We need the bottom of a robot's hull, 20 a year. It joins the walls for good and keeps water out. Datum: hull centreline, middle axle, underside of the floor; y runs astern.

- Walls of 8 mm aluminium 5052: inner faces at x ±142 and y −322. The stern's inner face crosses the underside at y 539 and leans 20.6° astern going up. Its foot ends 4 mm below the underside.
- Standing on the floor, with M8 threads: pivot blocks at (±102, 180.5), (±102, 264.5), (±42, −282); battery posts (±110, 500); lock anchor (±32, 412.5), (±32, 490.5).
- Rubber mounts, M6: (±122, −173), (±122, 58).
- Grease nipples at (±115, 222.5) and (0, −295), screwed into the pivot blocks from below and served from there. They reach 10.5 mm down from the floor's top.
- A hatch from below at (0, 55): its seal's inner edge measures 194 x 124; M5 screws at (±108, 20), (±108, 90), (±47.5, −18), (±47.5, 128).

Two lock cylinders each load the anchor with up to 13 kN, 35 mm above the floor. Apart from the hatch's 5 mm cover, nothing may hang below on rough ground.

The floor has to weld to 5052 walls, take bolted loads and stay smooth underneath. I make it a flat plate of the same 5052-H32, 284 x 861 mm and 8 mm thick, cut by laser and drilled, and powder coated only once the hull is welded.

Eight millimetres lets an M8 countersink, 4.5 mm deep, leave 3.5 mm of metal below the screw's cone. All twelve M8 and four M6 screws therefore sit flush. The same thickness gives the hatch's M5 holes ten turns of thread, so no nuts or inserts are needed.

The rear edge is cut square. Against the leaning stern it touches at the bottom and opens to 3 mm at the top, which makes a groove for the weld.

The hatch opening is 190 x 120 mm with 15 mm corners, 2 mm inside the seal all round. Three 18 mm holes let a grease gun through to the nipples. But these reach 10.5 mm down through 8 mm of floor, so from seats level with the floor's top their tips hang 2.5 mm below it, where a stone can break them off. I therefore ask the designer of the pivot blocks to sink these seats 3 mm deep and 12 mm wide, which lifts the tips to 0.5 mm above the underside. The stern's foot hangs 4 mm below. I ask the stern's designer to cut it level with the floor's underside, and not square to the leaning plate, which would leave a gap of 1 mm where the floor's rear edge has to touch. Both cuts are needed before the hull is built: without them, nipples and foot break the rule that nothing else hangs below.

The model, in CadQuery:

```python
"""Hull floor."""

import math
import cadquery as cq

CLEAR = {3: 3.4, 4: 4.5, 5: 5.5, 6: 6.6, 8: 9, 10: 11}
SIDES = (1, -1)  # left, right
AXLE_PITCH = 445
BEAM_Y = AXLE_PITCH / 2
BLOCK_FEET = [(-42, 48), (42, 48)]
LOCK_LEVER = 60
LOCK_LONG = 210
NIPPLE_Z = 35
BEAM_LEVER_ANGLE, BEAM_ANCHOR_DROP = -60, 15
ANCHOR_SCREWS = [(x, y) for x in (-32, 32) for y in (-39, 39)]
WALL = 8
LOW_W = 300
FLOOR_Z = 150
NOSE_Y = -330
STERN_Y = 615
STERN_KNEE_Z, STERN_FOOT = 330, (546, 146)
FLOOR_HATCH = (190, 120)
FLOOR_HATCH_AT = (0, 55)
TRAY_POSTS = [(x, y) for x in (-122, 122) for y in (-173, 58)]
SHELF_POSTS = [(-110, 500), (110, 500)]


def polar(r, angle, at=(0, 0)):
    return at[0] + r * math.cos(math.radians(angle)), at[1] + r * math.sin(math.radians(angle))


def countersink(body, points, m):
    """Countersunk clearance holes, sunk from the underside, where the workplane's y runs backwards."""
    underside = body.faces("<Z").workplane(origin=(0, 0, 0))
    return underside.pushPoints([(x, -y) for x, y in points]).cskHole(CLEAR[m], 2 * 1.12 * m, 90)


BEAM_LEVER = polar(LOCK_LEVER, BEAM_LEVER_ANGLE)
BEAM_ANCHOR = polar(LOCK_LONG, math.degrees(math.asin((BEAM_ANCHOR_DROP - BEAM_LEVER[1]) / LOCK_LONG)), BEAM_LEVER)


def hatch_screws(size, at=(0, 0)):
    x, y = size[0] / 2, size[1] / 2
    return [(at[0] + i * u, at[1] + j * v) for u, v in ((x + 13, y - 25), (x / 2, y + 13)) for i in SIDES for j in SIDES]


slope = (STERN_Y - STERN_FOOT[0]) / (STERN_KNEE_Z - STERN_FOOT[1])
end = STERN_FOOT[0] + slope * (FLOOR_Z - STERN_FOOT[1]) - WALL * math.hypot(1, slope)
feet = [(s * (LOW_W / 2 - z), BEAM_Y + x) for s in SIDES for x, z in BLOCK_FEET] + [(x, NOSE_Y + z) for x, z in BLOCK_FEET]
anchors = [(x, BEAM_Y + BEAM_ANCHOR[0] + y) for x, y in ANCHOR_SCREWS]
nipples = [(s * (LOW_W / 2 - NIPPLE_Z), BEAM_Y) for s in SIDES] + [(0, NOSE_Y + NIPPLE_Z)]

plate = (
    cq.Workplane("XY")
    .box(LOW_W - 2 * WALL, end - (NOSE_Y + WALL), WALL, centered=(True, False, False))
    .translate((0, NOSE_Y + WALL, 0))
)
plate = countersink(plate, feet + SHELF_POSTS + anchors, 8)
plate = plate.faces(">Z").workplane(origin=(0, 0, 0)).pushPoints(nipples).hole(18)  # for a grease gun
plate = countersink(plate, TRAY_POSTS, 6)

hatch = (
    cq.Workplane("XY")
    .box(*FLOOR_HATCH, WALL, centered=(True, True, False))
    .edges("|Z")
    .fillet(15)
    .translate((*FLOOR_HATCH_AT, 0))
)
plate = plate.cut(hatch)
# tapped M5
plate = plate.faces(">Z").workplane(origin=(0, 0, 0)).pushPoints(hatch_screws(FLOOR_HATCH, FLOOR_HATCH_AT)).hole(5)

result = plate
```
